At the bottom of a pick-and-place robot a small platform carries the gripper, and this part turns it. Heights count from the plane of the platform's rod joints, up positive.

- Bearings in the platform's hub: 6001 (12 x 28 x 8) from -8 to 0, and 6902 (15 x 28 x 7) from -51 to -44.
- Between the bearings the hub's bore is 14.2 mm, from -42.5 to -9.5, with a 0.5 mm chamfer at each end. The hub's lower face is at -52.
- Rotary seals for a 14 mm shaft stand in the hub at -22 and -36. Air at 6 bar, or vacuum, arrives between them at -29 and must reach the tool.
- Drive: the hub of a universal joint, bore 12.02 mm, from 5 to 18, with a 4 x 4 x 10 key centred at 11 and, square to it, an M4 cross screw at 12.
- Tool face: ISO 9409-1-25-4-M4, at -59.5.
- Load 3 kg; torque 8 N m peak; up to 1,700°/s.
- It goes in from below, past the seals.
- Yearly need: 200.

Going in from below past the seals decides the shape: the shaft steps down from 15 mm at the lower bearing to 14 at the seals and 12 at the upper bearing. Each thinner step passes freely through what sits on the thicker one below it. Cones open the seals gently.

The cone from 15 to 14 mm is only 1 mm long and ends at -43, which leaves 0.1 mm all round in the hub's 14.2 mm bore. A cone of 2 mm would end at -42: at -42.5, where that bore begins, it would still be 14.25 mm thick and jam.

The 3 mm air hole lies in a waist of 12.6 mm, so its edge never touches a seal. It meets a 5 mm bore that comes up from the tool face and ends there, so the shaft above is solid.

The flange is 31.5 mm across and 7 thick, with a 16 mm pilot, four M4 threads and a pin hole. An 18 mm shoulder bears on the lower bearing, and a circlip above the upper one holds the spindle in.

It is turned from C45. The seal lands are hardened, and all seats are ground.

The model, in build123d:

```python
"""Spindle."""

from math import cos, radians, sin, tan
from build123d import *

LEAD_IN = 0.5
CORNERS = (45, 135, 225, 315)
AIR_Z = -29
SPINDLE_D = 12
SEAL_LAND_D = 14
LOWER_SEAT_D = 15
UPPER_WIDE = 8
LOWER_WIDE = 7
UPPER_BEARING_Z, LOWER_BEARING_Z = -8, -51
BEARING_PRESS = 0.01
SEAL_SPACING = 14
AIR_BORE, AIR_HOLE, AIR_WAIST_D, AIR_WAIST, AIR_RAMP = 5, 3, 12.6, 4, 2.5
CLIP_GROOVE_D, CLIP_GROOVE = 11.5, 1.1  # DIN 471 12 x 1
TOOL_D, TOOL_Z, TOOL_THICK = 31.5, -59.5, 7
TOOL_PCD, TOOL_PILOT, TOOL_PILOT_DEPTH, TOOL_PIN, SHOULDER_D = 25, 16, 4, 4, 18  # ISO 9409-1-25-4-M4
LOWER_JOINT_Z = 33  # above the platform's balls
YOKE_FLOOR = 15
YOKE_SCREW_Z = 21
STUB_TIP = YOKE_FLOOR + 1
KEY = 4
KEY_LENGTH = 10
KEY_DEPTH = 2.5
KEY_Z = 22
UP = (Align.CENTER, Align.CENTER, Align.MIN)
CUT = Mode.SUBTRACT


def polar(radius, angles):
    return [(radius * cos(radians(a)), radius * sin(radians(a))) for a in angles]


def outline(points, plane=Plane.XZ):
    """A closed sketch through points; a third number rounds that corner."""
    with BuildSketch(mode=Mode.PRIVATE) as sketch:
        Polygon(*[p[:2] for p in points], align=None)
        for p in points:
            if len(p) > 2 and p[2]:
                fillet(sketch.vertices().sort_by_distance((*p[:2], 0))[0], p[2])
    return plane * sketch.sketch


def turned(points):
    """A solid of revolution about Z from (radius, height) corners."""
    with BuildPart(mode=Mode.PRIVATE) as solid:
        revolve(outline(points), Axis.Z)
    return solid.part


def ring(outer, inner, low, high):
    return turned([(inner / 2, low), (outer / 2, low), (outer / 2, high), (inner / 2, high)])


def hole(d, depth, point=180):
    """A hole from z = 0 downward, by a drill with that point angle."""
    return turned([(0, 0), (d / 2, 0), (d / 2, -depth), (0, -depth - d / 2 * tan(radians(90 - point / 2)))])


def radial(angle, radius, z):
    """A place on a round face, with its z pointing outward."""
    return Rot(0, 0, angle) * Pos(radius, 0, z) * Rot(0, 90, 0)


CLIP_Z = UPPER_BEARING_Z + UPPER_WIDE
SEAL_ZS = [AIR_Z + side * SEAL_SPACING / 2 for side in (-1, 1)]
SPINDLE_TOP = LOWER_JOINT_Z - STUB_TIP
STUB_R = SPINDLE_D / 2 - 0.01
SPINDLE_YOKE = Pos(0, 0, LOWER_JOINT_Z) * Rot(180, 0, 0)
UPPER_R, LAND_R, LOWER_R, WAIST_R = (SPINDLE_D + BEARING_PRESS) / 2, SEAL_LAND_D / 2, (LOWER_SEAT_D + BEARING_PRESS) / 2, AIR_WAIST_D / 2
WAIST = [(r, AIR_Z + side * (AIR_WAIST / 2 + ramp)) for r, side, ramp in ((LAND_R, -1, AIR_RAMP), (WAIST_R, -1, 0), (WAIST_R, 1, 0), (LAND_R, 1, AIR_RAMP))]
# The cone above the lower bearing ends before the hub's narrow bore begins
SPINDLE_STEPS = [(LOWER_R, LOWER_BEARING_Z), (LOWER_R, LOWER_BEARING_Z + LOWER_WIDE), (LAND_R, LOWER_BEARING_Z + LOWER_WIDE + 1), *WAIST, (LAND_R, SEAL_ZS[1] + 4),
                 (UPPER_R, SEAL_ZS[1] + 8), (UPPER_R, CLIP_Z), (STUB_R, CLIP_Z + CLIP_GROOVE), (STUB_R, SPINDLE_TOP - LEAD_IN)]
KEY_SEAT = Plane((0, SPINDLE_D / 2 - KEY_DEPTH, KEY_Z), x_dir=(0, 0, 1), z_dir=(0, 1, 0)).location  # its floor, seen from the yoke that sits on the shaft
CROSS_THREAD = radial(0, SPINDLE_D / 2, YOKE_SCREW_Z)


def key_form(length=KEY_LENGTH, side=KEY):
    with BuildPart(mode=Mode.PRIVATE) as form:
        with BuildSketch():
            SlotOverall(length, side)
        extrude(amount=side)
    return form.part


def stub_cuts(yoke=Pos()):
    """The keyseat and the M4 cross thread of a 12 mm shaft end that carries this yoke."""
    return [yoke * KEY_SEAT * key_form(), yoke * CROSS_THREAD * hole(4, SPINDLE_D)]


rim, back, floor = TOOL_D / 2, TOOL_Z + TOOL_THICK, TOOL_Z + TOOL_PILOT_DEPTH
with BuildPart() as spindle:
    add(turned([(0, floor), (TOOL_PILOT / 2, floor), (TOOL_PILOT / 2, TOOL_Z + 0.3), (TOOL_PILOT / 2 + 0.3, TOOL_Z), (rim - LEAD_IN, TOOL_Z), (rim, TOOL_Z + LEAD_IN), (rim, back),
                (SHOULDER_D / 2, back), (SHOULDER_D / 2, LOWER_BEARING_Z), *SPINDLE_STEPS, (STUB_R - LEAD_IN, SPINDLE_TOP), (0, SPINDLE_TOP)]))
    add(ring(SPINDLE_D + 1, CLIP_GROOVE_D, CLIP_Z, CLIP_Z + CLIP_GROOVE), mode=CUT)
    with Locations(Pos(0, 0, floor) * Rot(180, 0, 0)):
        add(hole(AIR_BORE, AIR_Z + 2 - floor, 140), mode=CUT)
    with Locations((0, 0, AIR_Z)):
        Cylinder(AIR_HOLE / 2, SPINDLE_D, rotation=(0, 90, 0), align=UP, mode=CUT)
    with Locations(*[(x, y, TOOL_Z) for x, y in polar(TOOL_PCD / 2, CORNERS) + polar(TOOL_PCD / 2, [0])]):
        Cylinder(TOOL_PIN / 2, TOOL_THICK, align=UP, mode=CUT)  # four M4 and the pin's hole
    add(stub_cuts(SPINDLE_YOKE), mode=CUT)

result = spindle.part
```
